This ring seals one side of a polished 40 mm ball in a hand-turned vacuum valve. Distances run along the pipe from the ball's centre.

- The ball turns against it; the 25 mm flow bore must stay clear. The mouths of the ball's own 25 mm bore are rounded to 0.5 mm.
- It sits in a 42 mm body bore that ends at 15.95 mm, and must stay there by itself during assembly.
- The end cap's face is at 17.5 mm. A 35 mm pocket in it is floored at 19 mm.
- A 28 × 2.5 O-ring in that pocket, 1.9 mm deep when squeezed, pushes the seat onto the ball with about 300 N and seals round it.
- The seat must never be clamped solid, through tolerance or heat.
- No gas may be trapped behind it.
- Vacuum, or up to 6 bar against the shut ball, which floats between its two seats.
- Air, nitrogen and exhaust dust, −20 to 100 °C.
- 6,000 a year.

Low friction on the ball and clean running in vacuum point to virgin PTFE. It cannot be injection moulded, so the seat is turned from tube.

300 N is little, so I keep the contact narrow. A cone relieves the front from 34 mm down to 28 mm, leaving a spherical lip between 25 and 28 mm. With the ball shut, that is 125 mm² and 2.4 MPa. With it open, the rounded mouth of its bore reaches out to 26.7 mm, which leaves 57 mm² and 5.2 MPa.

Shut against 6 bar, the ball also leans on the far seat. Taken over the whole 35 mm pocket, the pressure adds at most 580 N, so that lip bears up to 880 N, or 7 MPa. PTFE creeps under such loads, but the lip widens as it beds in, and the O-ring keeps it on the ball.

The outside is 42.04 mm, a light push fit that holds the seat in the body. Its back stands at 17.1 mm, where the O-ring bears, 0.4 mm short of the cap. A 28.4 mm neck carries the O-ring, slightly stretched, and ends 0.25 mm short of the pocket's floor. The seat can therefore follow the ball and grow with heat.

Two 3 mm notches milled in the rim connect the room behind the seat with the ball's cavity, so it pumps down too. Small chamfers on the rim and neck ease both fits.

The model, in CadQuery:

```python
"""Seat."""

from math import sqrt
import cadquery as cq

BORE = 25
CAVITY_D = 42
LEAD = 0.3
BALL_D = 40
SQUEEZE = 0.04  # overlap with the neighbours: on the ball's radius and on the seat's outside diameter
SEAT_D, SEAT_FRONT, LIP_D, DISH_D = CAVITY_D + SQUEEZE, 13, 28, 34  # a push fit of about 15 N keeps a seat in the body
BACKING_ROOM = 1.9
POCKET_Y = 19
SEAT_NECK_D = 28.4
SEAT_FLOAT = 0.25  # free behind each seat, for tolerance and heat
NOTCH_D, NOTCH_PCD = 3, 43.5  # two notches vent the room behind a seat

radius = BALL_D / 2 - SQUEEZE
front = cq.Workplane("XY", origin=(0, 0, SEAT_FRONT))

ring = front.circle(SEAT_D / 2).extrude(POCKET_Y - BACKING_ROOM - SEAT_FRONT).faces("<Z").edges().chamfer(LEAD)
neck = front.circle(SEAT_NECK_D / 2).extrude(POCKET_Y - SEAT_FLOAT - SEAT_FRONT).faces(">Z").edges().chamfer(LEAD)
dish = cq.Solid.makeCone(
    DISH_D / 2, LIP_D / 2, sqrt(radius**2 - LIP_D**2 / 4) - SEAT_FRONT, pnt=cq.Vector(0, 0, SEAT_FRONT)
)
ball = cq.Workplane("XY").sphere(radius)

seat = (
    ring.union(neck)
    .cut(cq.Workplane(obj=dish))
    .faces(">Z")
    .workplane(origin=(0, 0, 0))
    .hole(BORE)
    .cut(ball)
    .faces(">Z")
    .workplane(origin=(0, 0, 0))
    .polarArray(NOTCH_PCD / 2, 0, 360, 2)
    .hole(NOTCH_D)
)

result = seat
```
